- Sliding contact of a crane's current collector. It wears against the rail's conductor and is replaced when spent.
- Datum: middle of the seat's floor; x along the rail, y up.
- Seat: a plastic trough 76.7 × 5.7 at its mouth, which is at y = 15, narrowing slightly downward. The running face must start at y = 22 and may wear to 16.
- Way out for the current: an opening about 10.3 wide in the floor at x = 33. Below it, a ring lug is bolted on with an M4 screw at y = −12.
- Current: 40 A steady, 80 A while the collector's other contact crosses a joint.
- Pressed on with 5 to 13 N; rail joints may have small steps.
- Dusty indoor air, some condensation.
- 20,000 a year, plus spares.

A wearing part in this number should need no machining. The shoe is therefore one flat outline, 5 mm thick, pressed from powder with its hole and sintered. Bronze carries the current and slides on the conductor.

It is 76 mm long, 0.7 mm less than the trough's mouth. The running face has a flat of about 48 × 5 mm = 240 mm², so 80 A is 0.33 A/mm². Toward each end it slopes down by 7 mm over 9 mm with rounded corners, which lifts it over steps at joints. This slope wears away with the face, so it reaches down to the trough's mouth: when the face has worn to y = 16, its ends still fall 1 mm over 0.9 mm. A slope of 3 mm would be gone after 3 of the 6 mm of wear, and below y = 16.8 the ends would be square and could catch on a step. A slope of 6 mm would leave only the steep round of its lower corner for the last 0.9 mm of wear.

The tab is 10 mm wide with a round end and passes through the floor to the terminal. At its 4.3 mm hole, 28.5 mm² remain, or 1.4 A/mm² at 40 A. The hole is plain, because the screw clamps the lug with a nut and a thread can't be pressed.

The model, in FreeCAD:

```python
"""Shoe. It is spent when 1 mm stands above the trough.

The origin is 12 mm below the seat's floor, level with the terminal's screw.
"""

import FreeCAD as App
import Part
from FreeCAD import Vector

EDGE_R = 0.8
OUTLET_X = 33
SHOE_L, SHOE_TOP = 76, 34
SLOPE_H = 7  # down to the trough's mouth, so that the ends still slope when the shoe is spent
SHOE_T = 5
SHOE_SEAT = 12
TAB_W = 10
TERMINAL_Y = 0
TERMINAL_HOLE = 4.3


def fillet_corners(shape, radius, *corners):
    """Round the upright edges that stand at the given (x, y) corners."""
    edges = [
        e for e in shape.Edges
        if any((e.CenterOfMass - Vector(x, y, 0)).Length < 0.01 for x, y in corners)
    ]
    return shape.makeFillet(radius, edges)


end = SHOE_L / 2
z = -SHOE_T / 2
tab_left = OUTLET_X - TAB_W / 2
tab_right = OUTLET_X + TAB_W / 2

side = Part.makePolygon([
    Vector(tab_right, TERMINAL_Y, z),
    Vector(end, SHOE_TOP - SLOPE_H, z),
    Vector(end - 9, SHOE_TOP, z),
    Vector(-end + 9, SHOE_TOP, z),
    Vector(-end, SHOE_TOP - SLOPE_H, z),
    Vector(-end, SHOE_SEAT, z),
    Vector(tab_left, SHOE_SEAT, z),
    Vector(tab_left, TERMINAL_Y, z),
])
# the tab's round end, about the hole for the terminal's screw
tab_end = Part.Arc(
    Vector(tab_left, TERMINAL_Y, z),
    Vector(OUTLET_X, TERMINAL_Y - TAB_W / 2, z),
    Vector(tab_right, TERMINAL_Y, z),
).toShape()
shoe = Part.Face(Part.Wire(side.Edges + [tab_end])).extrude(Vector(0, 0, SHOE_T))

shoe = fillet_corners(shoe, 3, (-end, SHOE_TOP - SLOPE_H), (end, SHOE_TOP - SLOPE_H))
shoe = fillet_corners(shoe, 15, (-end + 9, SHOE_TOP), (end - 9, SHOE_TOP))
shoe = fillet_corners(shoe, EDGE_R, (-end, SHOE_SEAT), (tab_left, SHOE_SEAT))

hole = Part.makeCylinder(TERMINAL_HOLE / 2, SHOE_T + 2, Vector(OUTLET_X, TERMINAL_Y, z - 1))
shoe = shoe.cut(hole)

result = shoe
Part.show(result)
```
